We need the frame of a hand-held angle gauge: a round plate with the lower leaf of its stock. Measure from the pivot axis and the back face.

- **Pivot:** 7 mm press seat, entered from the back, with a head 10 mm across and 0.6 mm thick that must not stand proud.
- **Gear:** 35.3 mm across, seated at height 1.9, with a 2 mm pin at (9.5, 0).
- **Dial ring:** 67.48 mm outside, 0.5 mm thick, top at 2.4.
- **Turning vernier:** 55 mm across. Its 3.5 mm screw heads hang down to 1.2 and need a screwdriver from behind at (±17, 14.5).
- **Stock:** edges at y = −21 and −37, end at x = 100. Spacers start at height 2.5, on 4 mm rivets at (70, −29) and (93, −29) with flush tails.
- **Blade:** sweeps over from height 2.75.

The pivot pulls with 265 N. Expect oil and coolant. Make 3,000 a year.

The stock edge is a measuring face in oily, wet use, so I choose 420 stainless, hardened through. A laser blank is milled, then ground on its faces and edges.

The spacers set the plate at 2.5 mm, which leaves 0.25 mm under the blade. The dial's register is 67.5 mm across and 0.6 mm deep, ground true to the pivot bore. Its rim stands 0.1 mm above the dial and protects it. A ring channel, 32 to 56 mm across, goes down to height 1.0 and clears the vernier's screw heads by 0.2 mm. The screwdriver holes are 3.2 mm, so a 3.5 mm head cannot drop through.

The pivot's head sits in a recess 0.7 mm deep, and 5.5 mm countersinks take the rivet tails. The inner stock edge is relieved by 0.8 mm up to x = 46, so the wheel can grind the working length without touching the corner at x = 35. Chamfers of 0.5 mm lead the blade over the stock.

The part in FreeCAD (millimetres):

```python
"""Body."""

import math

import FreeCAD as App
import Part
from FreeCAD import Vector

BODY_D, LEAF_T = 70, 2.5
STOCK_END, STOCK_IN, STOCK_OUT = 100, 21, 37    # from the pivot; the blade's edges lie as far out
STOCK_MID = (STOCK_IN + STOCK_OUT) / 2
HEEL_X = 1
RELIEF_END, RELIEF_DEPTH = 46, 0.8
RIVETS = [(70, -STOCK_MID), (93, -STOCK_MID)]
RIVET_D = 4
RIVET_TAIL_D = 5.5
MOUTH = 0.5    # chamfers that lead the blade over the stock
PAD_D, CHANNEL_D, CHANNEL_Z = 32, 56, 1    # the gear's pad, and the vernier's ring channel
ACCESS_D = 3.2    # holes in the back that meet the vernier's screws at the reading zero
DIAL_D = 67.5
DIAL_T = 0.5
SCALE_Z = 2.4
PAD_Z = SCALE_Z - DIAL_T
PIN_D = 2
EDGE = 0.3    # gap all round the pivot's head in its recess
GEAR_PIN = (9.5, 0)
VERNIER_SCREWS = [(-17, -14.5), (17, -14.5)]
ACCESS_HOLES = [(-x, -y) for x, y in VERNIER_SCREWS]
PIVOT_D = 7
PIVOT_HEAD_D = 10
PIVOT_SEAT_Z = 0.7


def slot_mouth(leaf, z):
    """The two working edges and the end of a stock leaf, on its face at z."""
    return [e for e in leaf.Edges if abs(e.CenterOfMass.z - z) < 0.01
            and (round(-e.CenterOfMass.y, 2) in (STOCK_IN, STOCK_OUT)
                 or round(e.CenterOfMass.x, 2) == STOCK_END)]


def body_outline():
    relief = -STOCK_IN - RELIEF_DEPTH
    r = BODY_D / 2
    # the heel's slanted edge, y = slope * x + y0, starts where it leaves the round body
    slope = -3 / 2
    y0 = -STOCK_OUT - slope * HEEL_X
    a = 1 + slope ** 2
    x = (-slope * y0 + math.sqrt(a * r ** 2 - y0 ** 2)) / a
    heel = Vector(x, slope * x + y0, 0)
    arc = Part.Arc(Vector(r, 0, 0), Vector(-r, 0, 0), heel).toShape()
    stock = Part.makePolygon([heel, Vector(HEEL_X, -STOCK_OUT, 0), Vector(STOCK_END, -STOCK_OUT, 0),
                              Vector(STOCK_END, -STOCK_IN, 0), Vector(RELIEF_END, -STOCK_IN, 0),
                              Vector(RELIEF_END, relief, 0), Vector(r, relief, 0), Vector(r, 0, 0)])
    return Part.Face(Part.Wire([arc] + stock.Edges))


def hole(d, x, y):
    return Part.makeCylinder(d / 2, LEAF_T + 2, Vector(x, y, -1))


body = body_outline().extrude(Vector(0, 0, LEAF_T))
body = body.makeChamfer(MOUTH, slot_mouth(body, LEAF_T))

body = body.cut(Part.makeCylinder(DIAL_D / 2, LEAF_T, Vector(0, 0, PAD_Z)))
channel = Part.makeCylinder(CHANNEL_D / 2, LEAF_T, Vector(0, 0, CHANNEL_Z))
channel = channel.cut(Part.makeCylinder(PAD_D / 2, LEAF_T + 2, Vector(0, 0, CHANNEL_Z - 1)))
body = body.cut(channel)

body = body.cut(hole(PIVOT_D, 0, 0))
body = body.cut(Part.makeCylinder(PIVOT_HEAD_D / 2 + EDGE, PIVOT_SEAT_Z + 1, Vector(0, 0, -1)))
body = body.cut(hole(PIN_D, *GEAR_PIN))
for x, y in ACCESS_HOLES:
    body = body.cut(hole(ACCESS_D, x, y))
for x, y in RIVETS:
    body = body.cut(hole(RIVET_D, x, y))
    body = body.cut(Part.makeCone(RIVET_TAIL_D / 2, RIVET_D / 2, (RIVET_TAIL_D - RIVET_D) / 2, Vector(x, y, 0)))

result = body
Part.show(result)
```
